Rental staff change this robot's battery from below. The hatch closes the bay and carries the pack.

- Datum: bay centre, underside of the robot's floor.
- The floor has a recess of 110.5 x 82.5 mm, corners 6.25, 2.4 deep; the hatch must not hang below the floor.
- Inside it the bay opens at about 79 x 73 mm.
- Pack: 76 x 70 mm, 0.62 kg; its underside lies 4.4 mm above the datum, and foam presses on it from above.
- Two M3 threaded inserts, 48.5 mm to either side of the centre, face 2.4 above the datum.
- The robot gets set down hard: allow 5 g, about 30 N from the pack.
- It must go in without hunting for the screw holes, upside down or by feel.
- Quantity: 2,000 a year.

At 30 N the load is small. A plain plate held at two points 97 mm apart sees 30 x 97 / 4 = 730 N mm, and on 82 x 2.4 mm that is 9 MPa, which ABS carries easily. So the hatch is a flat ABS moulding, 110 x 82 x 2.4, that fills the recess and ends level with the floor.

The pack has to lie 2 mm above the plate. A grid of ribs 2 mm high and 1.4 wide does that, and stiffens the plate without thick spots that would show as sinks outside. The grid measures 78.4 x 72.4 mm and enters the bay's mouth with about 0.3 mm to spare on each side. The plate enters its recess first and has less to spare there, 0.25 mm on each side. The recess therefore places the hatch before any screw is in, and the holes line up by themselves.

The two holes are countersunk from below, so the M3 heads end flush. Ribs and holes all stand square to the plate, and the mould needs no slides.

CAD program (FreeCAD, mm):

```python
"""Battery hatch."""

import FreeCAD as App
import Part
from FreeCAD import Vector

BATTERY = (76, 70, 57)
HATCH, HATCH_T, HATCH_SCREW_X, HATCH_RIB = (110, 82), 2.4, 48.5, 2


def turned(profile):
    """A profile of (radius, height) turned about the Z axis."""
    points = [Vector(r, 0, z) for r, z in profile]
    face = Part.Face(Part.makePolygon(points + points[:1]))
    return face.revolve(Vector(0, 0, 0), Vector(0, 0, 1), 360)


def rounded_plate(length, width, height, radius, x=0, y=0, z=0):
    """A plate with rounded corners, centred on (x, y), its underside at z."""
    box = Part.makeBox(length, width, height, Vector(x - length / 2, y - width / 2, z))
    corners = [e for e in box.Edges if e.BoundBox.ZLength > height / 2]
    return box.makeFillet(radius, corners)


plate = rounded_plate(*HATCH, HATCH_T, 6)

# the battery's bed
bed = rounded_plate(BATTERY[0] + 2.4, BATTERY[1] + 2.4, HATCH_RIB, 3, z=HATCH_T)
pockets = [
    rounded_plate(17.9, 22.3, HATCH_RIB, 1.6, (i - 1.5) * 19.3, (j - 1) * 23.7, HATCH_T)
    for i in range(4)
    for j in range(3)
]
hatch = plate.fuse(bed.cut(pockets)).removeSplitter()

screw = turned([(0, 0), (3.4, 0), (1.7, 1.9), (1.7, 3), (0, 3)])
hatch = hatch.cut([screw.translated(Vector(x, 0, 0)) for x in (HATCH_SCREW_X, -HATCH_SCREW_X)])

result = hatch.removeSplitter()
Part.show(result)
```
